At each driven joint of a walking exoskeleton, a link swings past a fixed stop. The slot between them must be closed to the wearer's fingers and clothes.

Heights run outward from the module's inner face; the joint's axis is the centre.
- The link: a bar 48 mm wide, from 3.1 to 15.1, ending in a round hub with a 40 mm bore and two M4 threads 28 mm either side of the axis, across the bar.
- The stop ring belongs to the other side of the joint: radius 45 to 55.5, height 3 to 16. Its screw heads reach down to 0.8.
- The chassis plate begins at 16, radius 55.5. The cover beyond it has a radius of 58.5, which the guard must not exceed.
- The joint swings up to 142°, and the slot stays shut throughout.
- Toward the wearer there is room to −4.
- It takes knocks and wiping, but no joint load.
- 240 a year.

The slot has to stay shut at every angle, so the guard is a cup that turns with the link and whose wall runs round the stop. It carries no joint load and has thin walls on several levels; at 240 a year, sintered PA12 makes that without a tool.

The wall is 2.3 mm thick, 117 mm outside and 112.4 inside. That leaves 0.7 mm to the stop ring and 0.7 mm to the chassis plate, too little for a finger. The floor is 2 mm thick with its inside at 0, so it clears the stop's screw heads by 0.8 mm. Its outer edge is rounded by 2 mm toward the wearer.

A gap 48.6 mm wide in the wall lets the bar through. A 39.6 mm ring enters the hub's bore by 3 mm and centres the cup. Two posts meet the hub at the M4 threads, with the screw heads sunk below the floor's surface.

CAD program (build123d, mm):

```python
"""Joint guard. A cup that turns with the link above, so that its wall shuts the stop's slot at every angle."""

from build123d import *

HEAD_R = 58.5
KEEPER_T, LINK_W, LINK_T, PLAY = 3, 48, 12, 0.1
LINK_LOW = KEEPER_T + PLAY
LINK_MID = LINK_LOW + LINK_T / 2
PLATE_LOW = 16
PLATE_INSET = 3
GUARD_T, GUARD_GAP, GUARD_POST_D, GUARD_SPIGOT = 2, 0.7, 13, 3
GUARD_SCREWS = [(0, s * 28) for s in (-1, 1)]
HUB_BORE = 40
CLEARANCE = {2: 2.4, 2.5: 2.9, 3: 3.4, 4: 4.5, 5: 5.5, 6: 6.6, 8: 9}
LEAD_IN = 0.4
COUNTERBORE_M4 = 8
CUT, ADD = Mode.SUBTRACT, Mode.ADD


def boss(d, low, top, at=((0, 0),), mode=ADD, on=Plane.XY):
    """Cylinders square to a plane."""
    with Locations(*[on.location * Pos(x, y, (low + top) / 2) for x, y in at]):
        Cylinder(d / 2, abs(top - low), mode=mode)


def bore(d, low, top, at=((0, 0),), on=Plane.XY):
    boss(d, low, top, at, CUT, on)


def pad(sketch, low, top, mode=ADD, on=Plane.XY):
    """A sketch extruded between two heights over a plane."""
    extrude(on.location * Pos(0, 0, low) * sketch, amount=top - low, dir=on.z_dir, mode=mode)


def pocket(sketch, low, top, on=Plane.XY):
    pad(sketch, low, top, CUT, on)


def rectangle(x0, x1, y0, y1, radius=0):
    with BuildSketch() as sketch:
        with Locations(((x0 + x1) / 2, (y0 + y1) / 2)):
            RectangleRounded(abs(x1 - x0), abs(y1 - y0), radius) if radius else Rectangle(abs(x1 - x0), abs(y1 - y0))
    return sketch.sketch


inside = 2 * (HEAD_R - PLATE_INSET + GUARD_GAP)
with BuildPart() as guard:
    boss(2 * HEAD_R, -GUARD_T, PLATE_LOW - GUARD_GAP)
    fillet(guard.edges().group_by(Axis.Z)[0], GUARD_T)
    bore(inside, 0, PLATE_LOW)
    pocket(rectangle(-2 * HEAD_R, 0, -LINK_W / 2 - 0.3, LINK_W / 2 + 0.3), LINK_LOW - 0.3, PLATE_LOW)
    boss(HUB_BORE - 0.4, 0, LINK_LOW + GUARD_SPIGOT)
    chamfer(guard.faces().filter_by(Plane.XY).filter_by_position(Axis.Z, LINK_LOW, LINK_MID).edges(), LEAD_IN)
    bore(HUB_BORE - 4, 0, LINK_LOW + GUARD_SPIGOT)
    boss(GUARD_POST_D, 0, LINK_LOW, GUARD_SCREWS)
    bore(CLEARANCE[4], -GUARD_T, LINK_LOW, GUARD_SCREWS)
    bore(COUNTERBORE_M4 + 0.4, -GUARD_T, 0.5, GUARD_SCREWS)

result = guard.part
```
